- Carries circuit boards and a tool rack under the cutter of an engraving mill.
- Datum: middle of its top; y is the travel, positive to the rear.
- Work area: 320 x 320 mm, centred at (0, -32.5). Two 3 mm board pins stand at (0, 112.5) and (0, -177.5).
- Rests on a saddle, 258 x 230 mm, with M5 threads at x ±70, y 0 and ±95, and fixed 6 mm pins, m6, at (0, ±90).
- Rack, 300 x 40 mm, at the rear: pins at (±100, 188.5), M5 screws at (±120, 188.5), and a lead passing down at (-143, 182).
- Passes between uprights 330 mm apart.
- Loads: 30 N of boards, and 47 N from a foot that presses on the work.
- It comes off and must return to place. 120 a year.

Width is squeezed between 320 mm of work and 330 mm of gap; 324 mm leaves 3 mm at each upright. At 395 mm long it holds the work and the rack behind it.

It is 15 mm thick and overhangs the saddle by 82.5 mm at each end. With the full width sharing, 47 N at the edge bends it 0.0014 mm.

The saddle's pins enter a 6.02 mm hole at the front and a slot, 6.03 x 8.03 mm, at the rear. The slot lies along the line of the pair, so it squares the table but forgives a difference in pitch. Two round holes could jam.

The front hole is reamed over size for a reason. The pins are m6, 6.004 to 6.012 mm, and would bind in 6.00 mm by up to 0.012 mm, so the table would not slip off and on. At 6.02 mm the hole leaves 0.008 to 0.016 mm of play.

Pins that stay in the table get reamed holes 0.02 mm under size. All these are cut in one set-up, from 6061-T6 plate on a vacuum table. The six M5 heads sink 7 mm, below the work. Anodising follows, with the pin holes and the slot plugged, since a layer of 0.01 mm would make them about 0.01 mm narrower.

CAD program (build123d, mm):

```python
"""Table."""

import math
from build123d import *

TABLE_W, TABLE_L, TABLE_T, WORK, WORK_EDGE = 324, 395, 15, 320, 5
DOWEL_D = 6
TABLE_SCREWS, TABLE_DOWELS = [(x, y) for x in (-70, 70) for y in (-95, 0, 95)], [(0, -90), (0, 90)]
PIN_PITCH = 290
BOARD_PIN = (3, 12)
WORK_Y = WORK_EDGE + (WORK - TABLE_L) / 2  # middle of the work area, from the table's middle
RACK_Y = TABLE_L / 2 - 22
RACK_SCREWS = [(-120, 13), (120, 13)]
RACK_DOWELS = [(-100, 13), (100, 13)]
SETTER_WAY = (-143, 6.5)
THREADS = {3: (0.5, 3.4, 6), 4: (0.7, 4.5, 7.5), 5: (0.8, 5.5, 9.5), 6: (1, 6.6, 11), 8: (1.25, 9, 14)}
LEAD_IN, PIN_GRIP = 0.5, 0.02  # dowel holes that hold their pin are reamed undersize
HOLE_PLAY = 0.02  # the piece that slips on takes the first dowel of a pair in a hole reamed oversize, since m6 pins are up to 0.012 over
SLOT_PLAY, SLOT_FLOAT = 0.03, 1  # the piece that slips on takes the second dowel of a pair in a slot: its play across, and each way along
DOWN = (Align.CENTER, Align.CENTER, Align.MAX)
WAYS = {"+x": (1, 0, 0), "-x": (-1, 0, 0), "+y": (0, 1, 0), "-y": (0, -1, 0), "+z": (0, 0, 1), "-z": (0, 0, -1)}
CUT = Mode.SUBTRACT


def pm(half, middle=0):
    return (middle - half, middle + half)


def grid(us, vs):
    return [(u, v) for u in us for v in vs]


def shifted(points, du, dv):
    return [(u + du, v + dv) for u, v in points]


def spots(way, level, points):
    """Places on the face that looks along way, at that level; each point gives the other two of x, y, z."""
    k = "xyz".index(way[1])
    return [Location(Plane((*p[:k], level, *p[k:]), z_dir=WAYS[way])) for p in points]


def drill(places, d, depth):
    with Locations(*places):
        Cylinder(d / 2, depth, align=DOWN, mode=CUT)


def seat(places, d, depth):
    """A bore that fits, with its lead-in."""
    drill(places, d, depth)
    with Locations(*places):
        Cone(d / 2 - LEAD_IN, d / 2 + LEAD_IN, 2 * LEAD_IN, align=DOWN, mode=CUT)


def clear(places, m, depth, sink=0):
    """Clearance holes for screws, counterbored by sink."""
    drill(places, THREADS[m][1], depth)
    if sink:
        drill(places, THREADS[m][2], sink)


def run(section, axis, span, mode=Mode.ADD):
    """A section drawn on the other two of x, y, z, extruded over a span of the axis."""
    plane = {"x": Plane.YZ.offset(span[0]), "y": Plane.XZ.offset(-span[0]), "z": Plane.XY.offset(span[0])}[axis]
    extrude(plane * section, amount=span[1] - span[0], dir=WAYS["+" + axis], mode=mode)


def rounded(us, vs, r):
    with BuildSketch() as shape:
        with Locations((sum(us) / 2, sum(vs) / 2)):
            RectangleRounded(us[1] - us[0], vs[1] - vs[0], r)
    return shape.sketch


def slots(points, length, width, turn=0):
    with BuildSketch() as shape:
        with Locations(*points):
            SlotOverall(length, width, rotation=turn)
    return shape.sketch


def dowel_slot(d, hole, at):
    """Section of the slot for a pair's second dowel; it points at the first one's hole."""
    return slots([at], d + SLOT_PLAY + 2 * SLOT_FLOAT, d + SLOT_PLAY, math.degrees(math.atan2(at[1] - hole[1], at[0] - hole[0])))


def dowel_seats(way, level, pair, d, depth):
    """A bore that places the piece on one dowel, and a slot that squares it on the other, each with its lead-in."""
    seat(spots(way, level, pair[:1]), d + HOLE_PLAY, depth)
    run(dowel_slot(d, *pair), way[1], (level - depth, level) if way[0] == "+" else (level, level + depth), CUT)
    chamfer(edges(Select.LAST).group_by(Axis((0, 0, 0), WAYS[way]))[-1], LEAD_IN)


with BuildPart() as table:
    run(rounded(pm(TABLE_W / 2), pm(TABLE_L / 2), 5), "z", (-TABLE_T, 0))
    clear(spots("+z", 0, TABLE_SCREWS), 5, TABLE_T, 7)
    seat(spots("+z", 0, grid([0], pm(PIN_PITCH / 2, WORK_Y))), BOARD_PIN[0] - PIN_GRIP, TABLE_T)
    dowel_seats("+z", 0, TABLE_DOWELS, DOWEL_D, TABLE_T)
    seat(spots("+z", 0, shifted(RACK_DOWELS, 0, RACK_Y)), DOWEL_D - PIN_GRIP, TABLE_T)
    drill(spots("+z", 0, shifted(RACK_SCREWS, 0, RACK_Y)), 5, TABLE_T)
    drill(spots("+z", 0, shifted([SETTER_WAY], 0, RACK_Y)), 6.6, TABLE_T)

result = table.part
```
